Last gear of a toy's track drive: it takes torque from a pinion and turns the track's cross axle. Distances run along its axis, outward from the toy's middle plane.

- Pinion: 10 teeth, module 0.5, shifted out 0.35, centres 12.0, face 7.4 to 10.65. We need 38 teeth.
- On the pinion's shaft a wheel, 20.65 across, spins at 5.9 to 7.4. It comes within 1.67 mm of our axis.
- Outer bearing: plain ABS bore, 7.35 at 10.75, narrowing to 7.22 at 18.2.
- Inner bearing: ABS bore, 2.5, open at 4.0, floor at 0.6.
- Cross axle, 4.7 across with 1.84 ribs, enters from outside and ends at 12.1.

It turns at 174 rpm with 30 mN m, and 100 mN m when a child holds the track. Greased, unsealed, 100,000 a year.

Gear, journals and axle socket are one acetal moulding, because acetal runs well in plain ABS bores and no bearing needs buying.

The teeth are 2.9 mm wide and shifted in by 0.35 to suit the pinion. A stall loads them with 100 / 9.5 = 10.5 N. The hub tapers with its bore, 7.1 to 7.0 mm, and keeps about 0.25 mm of clearance.

On the inner side only 1.67 mm is free beside the neighbouring wheel. The journal there is 2.4 mm across, which passes it by nearly 0.5 mm and still supports the gear on both sides of its teeth.

The cross socket is 0.04 mm tight and runs in to 11.5, so the axle never bottoms. Its last 2.9 mm has no draft, and grips. A ring-shaped recess leaves a web and a rim of 1.4 mm each. Four pin gates lie in the hub's end, between the socket's arms, away from the teeth.

The model, in CadQuery:

```python
"""Output gear."""

import math
import cadquery as cq

PITCH = 8.0
DRAFT = 0.5
CROSS_D, CROSS_RIB = 4.66, 1.8
GRIP = 2.9
MODULE, BACKLASH = 0.5, 0.1
SHIFT = 0.35                    # out on the spur pinions and in on their wheels, so that both bear a stall
OUTPUT = 38
MOUTH = 0.4                     # chamfer on the hub's end
OUTPUT_Y = (7.7, 10.6)
HUB_END = 18.2
HUB_D = 7.0
STUB_D = 2.4
STUB_END = 0.7
SLANT = math.tan(math.radians(DRAFT))


def turned(profile):
    """Corners (radius, z) revolved about z."""
    return cq.Workplane("XZ").polyline(profile).close().revolve(360, (0, 0), (0, 1))


def peg(d, z0, z1):
    """A round boss or core of diameter d at z0, narrowing by the draft to z1."""
    return turned([(0, z0), (d / 2, z0), (d / 2 - abs(z1 - z0) * SLANT, z1), (0, z1)])


def end_chamfer(d, z, way, size=MOUTH):
    """What a chamfer takes from the end of a round that ends at z."""
    return turned([(d / 2 - size, z), (d / 2 + 0.2, z), (d / 2 + 0.2, z - way * (size + 0.2))])


def cross(rib, d, z):
    r, h = d / 2, rib / 2
    e = math.sqrt(r**2 - h**2)
    return (
        cq.Workplane("XY", origin=(0, 0, z))
        .moveTo(e, -h).threePointArc((r, 0), (e, h))
        .lineTo(h, h).lineTo(h, e).threePointArc((0, r), (-h, e))
        .lineTo(-h, h).lineTo(-e, h).threePointArc((-r, 0), (-e, -h))
        .lineTo(-h, -h).lineTo(-h, -e).threePointArc((0, -r), (h, -e))
        .lineTo(h, -h).close()
        .val()
    )


def cross_socket(floor, mouth):
    """A cross hole that grips at its floor and opens by the draft toward its mouth."""
    knee = floor + math.copysign(GRIP, mouth - floor)
    flare = 2.4 * abs(mouth - knee) * SLANT
    sections = [cross(CROSS_RIB + more, CROSS_D + more, z) for z, more in ((floor, 0), (knee, 0), (mouth, flare))]
    return cq.Workplane(obj=cq.Solid.makeLoft(sections, True))


def gear_outline(module, teeth, backlash, shift=0.0, z=0.0):
    """Involute teeth of 20 degrees, with a gap on +x."""
    r, involute = module * teeth / 2, lambda a: math.tan(a) - a
    base, tip, root = r * math.cos(math.radians(20)), r + (1 + shift) * module, r - (1.25 - shift) * module
    start = max(base, root + 0.1 * module)
    middle = (start + tip) / 2

    def flank(radius, k, side):
        half = ((math.pi / 2 + 2 * shift * math.tan(math.radians(20))) * module - backlash) / (2 * r) + involute(math.radians(20)) - involute(math.acos(min(1, base / radius)))
        angle = (k + 0.5) * math.tau / teeth + side * half
        return radius * math.cos(angle), radius * math.sin(angle)

    wp = cq.Workplane("XY", origin=(0, 0, z)).moveTo(*flank(start, -1, 1))
    for k in range(teeth):
        wp = (
            wp.lineTo(*flank(root, k - 1, 1))
            .lineTo(*flank(root, k, -1))
            .lineTo(*flank(start, k, -1))
            .threePointArc(flank(middle, k, -1), flank(tip, k, -1))
            .lineTo(*flank(tip, k, 1))
            .threePointArc(flank(middle, k, 1), flank(start, k, 1))
        )
    return wp.close()


def teeth(count, z0, z1, shift=0.0):
    """A pinion that is shifted out keeps its full teeth; its wheel gives the backlash."""
    return gear_outline(MODULE, count, 0 if shift > 0 else BACKLASH, shift, z0).extrude(z1 - z0)


groove = cq.Workplane("XY", origin=(0, 0, OUTPUT_Y[0])).circle(7.3).circle(4.6).extrude(1.5)

result = (
    teeth(OUTPUT, *OUTPUT_Y, -SHIFT)
    .union(peg(STUB_D, OUTPUT_Y[0], STUB_END))
    .union(peg(HUB_D + 0.1, OUTPUT_Y[1], HUB_END))
    .cut(end_chamfer(STUB_D - 0.1, STUB_END, -1, 0.3))
    .cut(end_chamfer(HUB_D, HUB_END, 1))
    .cut(groove)
    .cut(cross_socket(1.5 * PITCH - 0.5, HUB_END))
)
```
